We need a cover for the open gear stage at the bottom of each rotor pod of a toy quadcopter, 400,000 a year. Measure from the rotor axis and the body's seam, z 0; "inboard" is toward the body.

The pod's flat underside lies at z −6.15. It has two openings: radius 9.3 round the rotor axis, and 4.9 round the motor axis, 9.75 inboard. At the outboard end is a notch 3.9 wide, from 8.15 to 10.55, with a ledge beyond it whose top is at z −2.6. A 1.4 mm screw can enter 23 inboard.

The rotor's 3.2 mm shaft head ends at z −7.1, and the 3 g rotor should rest on your part with 0.4 of total end play; 0.2 of that lies below the head. The pinion's hub, 2.2 across, reaches z −8.1 and turns at up to 48,000 rpm. The motor needs air. Users must be able to take the cover off; expect grass and hard landings.

One screw is enough if the far end hooks in. I give the cover a toe 3.6 mm wide with a 0.7 mm nose, which slides over the ledge, and a tail with a 1.7 mm hole for the screw.

The body is two shallow dishes run together, with 1.1 mm walls, moulded in ABS to take knocks. It stands 2.55 mm below the seat. A pip 1.6 mm across rises to z −7.3, 0.2 under the shaft's head, so the rotor rests on a small spot near its axis, where friction has little lever.

The pinion's hub reaches deeper than the dish's floor, so it runs in an opening. That opening is a slot, 0.7 mm longer than it is wide, because the cover moves outboard by that much as the toe hooks in. The hub still ends 0.6 mm inside the outer face. Six 3.4 mm holes let air through.

The part in CadQuery (millimetres):

```python
"""Gear cover."""

import math
import cadquery as cq

PITCH = 164  # between neighbouring rotors
ARM = PITCH / math.sqrt(2)
WALL = 1.0
RIB = 0.9
CLEAR_D = 1.7
TIP_SCREW_U = 93
POD_R = 13
GEAR_WINDOW_R = 9.3
MOTOR_WINDOW_R = 4.9
CAGE_Z, CAGE_DEPTH, CAGE_WALL, CAGE_FLAT_R, CAGE_TAIL_W = -6.15, 2.55, 1.1, 2.6, 5.4
CAGE_VENT_D, CAGE_VENT_R = 3.4, 5.4
TOE_U, TOE_W, TOE_NOSE, TOE_LEDGE_Z = 9.35, 3.6, 0.7, -2.6
TOE_BACK = TOE_U + CAGE_WALL
PIP_D = 1.6  # under the rotor's shaft, which stands on it at rest
MODULE = 0.3
PINION_TEETH = 9
GEAR_TEETH = 56
MOTOR_U = -MODULE * (PINION_TEETH + GEAR_TEETH) / 2
PINION_HUB_D = 2.2
GEAR_HUB_Z = -6.5
END_PLAY = 0.4
SHAFT_HEAD_H = 0.6


def peg(d, tip, root, draft):
    """A drafted boss or core pin: d across at the height tip, wider at root."""
    way = math.copysign(1, root - tip)
    height = abs(root - tip)
    return cq.Workplane(obj=cq.Solid.makeCone(
        d / 2, d / 2 + height * math.tan(math.radians(draft)), height,
        cq.Vector(0, 0, tip), cq.Vector(0, 0, way)))


WINDOWS = [(0, GEAR_WINDOW_R), (MOTOR_U, MOTOR_WINDOW_R)]  # u and radius


def dish(radius, wall=0.0):
    """A shallow cone under the seat. With wall: the room inside."""
    floor = CAGE_Z - CAGE_DEPTH + wall
    rim = [(radius - wall, CAGE_Z)] if wall else [(radius - 0.4, CAGE_Z - WALL), (radius, CAGE_Z)]
    return (
        cq.Workplane("XZ")
        .polyline([(0, floor), (CAGE_FLAT_R - wall / 5, floor), *rim, (0, CAGE_Z)])
        .close()
        .revolve(360, (0, 0, 0), (0, 1, 0))
    )


def cage_blank():
    nose, top, sole = TOE_LEDGE_Z + 0.1, TOE_LEDGE_Z + 0.1 + CAGE_WALL, CAGE_Z - WALL
    toe = (
        cq.Workplane("XZ")
        .polyline([(TOE_U - 0.8, sole), (TOE_BACK - 0.08, sole), (TOE_BACK, nose), (TOE_BACK + TOE_NOSE, nose), (TOE_BACK + TOE_NOSE, top),
                   (TOE_U + 0.04, top), (TOE_U - 0.04, CAGE_Z), (TOE_U - 0.8, CAGE_Z)])
        .close()
        .extrude(TOE_W / 2, both=True)
    )
    sides = (
        cq.Workplane("XY", origin=(0, 0, sole))
        .rect(3 * POD_R, TOE_W)
        .extrude(top + WALL - sole, taper=0.6)
    )
    cage = (
        cq.Workplane("XY", origin=(0, 0, CAGE_Z))
        .center((TIP_SCREW_U - ARM + MOTOR_U) / 2, 0)  # tail
        .slot2D(ARM + MOTOR_U - TIP_SCREW_U + CAGE_TAIL_W, CAGE_TAIL_W)
        .extrude(-WALL)
        .union(toe.intersect(sides))
    )
    for u, radius in WINDOWS:
        cage = cage.union(dish(radius + RIB).translate((u, 0, 0)))
    for u, radius in WINDOWS:
        cage = cage.cut(dish(radius + RIB, CAGE_WALL).translate((u, 0, 0)))
    return cage.union(peg(PIP_D, GEAR_HUB_Z - SHAFT_HEAD_H - END_PLAY / 2, CAGE_Z - CAGE_DEPTH + CAGE_WALL - 0.1, 30))


def cage_openings():
    """Air for the motor, a slot for its pinion's hub, and the screw's hole."""
    seat = cq.Workplane("XY", origin=(0, 0, CAGE_Z))
    vents = seat.polarArray(CAGE_VENT_R, 30, 360, 6).circle(CAGE_VENT_D / 2).extrude(-2 * CAGE_DEPTH)
    hub = (
        seat.pushPoints([(MOTOR_U + TOE_NOSE / 2, 0)])
        .slot2D(TOE_NOSE + PINION_HUB_D + 0.8, PINION_HUB_D + 0.8)
        .extrude(-2 * CAGE_DEPTH)
    )
    screw = seat.pushPoints([(TIP_SCREW_U - ARM, 0)]).circle(CLEAR_D / 2).extrude(-2 * CAGE_DEPTH)
    return vents.union(hub).union(screw)


result = cage_blank().cut(cage_openings())
```
